- An adjustable end stop for the carriage of a sprue picker. It is moved along a shaft and fixed by hand, without tools.
- Datum: the beam's centre line; x right, z up.
- Shaft: 16 mm, hardened, at x 72, z 0.
- It holds a shock absorber M14 × 1.5, parallel to the shaft at x 62, z 40, where the carriage has its striking face. The absorber is 70 mm long with a 21 mm hexagon nut.
- Clamping lever: M6 with a 45 mm stud, pointing up.
- A rail's inner face is at x 95. The tower behind has a base whose top rises from z 26.3 at its front to z 28, and the absorber must pass over it when the stop is set right back.
- Each hit: 2.7 J over 12 mm, about 225 N.
- 400 needed yearly.

Setting without tools means a split clamp on the shaft. I mill it from 20 mm thick 6061-T6 plate, because the whole outline, the shaft bore and the absorber's thread lie in one direction.

The shaft bore is 16.03 mm, so the block slides freely when loose. A 1.5 mm slit runs from the bore to the outer edge at x 94, 1 mm short of the rail. The lever's stud stands at x 86 and crosses the slit: clear through the upper lip, threaded in the lower one. The lip's top at z 30 gives the lever a flat seat.

Beside it the block rises to z 53 for the absorber. The M14 × 1.5 thread goes through the full 20 mm, so the absorber can be screwed in or out and locked with its nut. At z 40 the absorber's underside is at z 33, 5 mm over the tower's base. Its nut reaches down to z 27.9 at a corner, which still clears the base's lower front, so the block can go right back to the tower.

The part in CadQuery (millimetres):

```python
"""Stop block."""

import cadquery as cq

COARSE_D = 6
CLEAR_D = 6.6
LEAD = 0.5  # lead-in on seats
SLIT = 1.5

KICK_X = 72
KICK_D = 16
BLOCK_T = 20
BLOCK_LOW, LEVER_SEAT, LEVER_X, BLOCK_HIGH, BLOCK_END = -15, 30, 86, 53, 94
KICK_DAMPER_Z, KICK_DAMPER_X = 40, 62
DAMPER_D = 14
STOP_OUTLINE = [(49, BLOCK_LOW, 3), (BLOCK_END, BLOCK_LOW, 2), (BLOCK_END, LEVER_SEAT, 1), (73.5, LEVER_SEAT, 5.5), (73.5, BLOCK_HIGH, 3), (49, BLOCK_HIGH, 3)]

block = cq.Workplane("XZ").polyline([(x, z) for x, z, _ in STOP_OUTLINE]).close().extrude(BLOCK_T / 2, both=True)
for x, z, r in STOP_OUTLINE:
    block = block.edges(cq.selectors.NearestToPointSelector((x, 0, z))).fillet(r)

# Shaft seat with its lead-in, and the damper thread, plain at its major diameter
bore = KICK_D + 0.03
block = (
    block.copyWorkplane(cq.Workplane("ZX", origin=(0, BLOCK_T / 2, 0)))
    .pushPoints([(0, KICK_X)])
    .cskHole(bore, bore + 2 * LEAD, 90)
    .pushPoints([(KICK_DAMPER_Z, KICK_DAMPER_X)])
    .hole(DAMPER_D)
)

# Clamp screw: clearance above the slit, thread below
block = (
    block.copyWorkplane(cq.Workplane("XY", origin=(0, 0, LEVER_SEAT)))
    .pushPoints([(LEVER_X, 0)])
    .hole(CLEAR_D, LEVER_SEAT)
    .copyWorkplane(cq.Workplane("XY"))
    .pushPoints([(LEVER_X, 0)])
    .hole(COARSE_D, -BLOCK_LOW)
)

slit = cq.Workplane("XY").box(BLOCK_END - KICK_X, BLOCK_T, SLIT).translate(((KICK_X + BLOCK_END) / 2, 0, 0))

result = block.cut(slit)
```
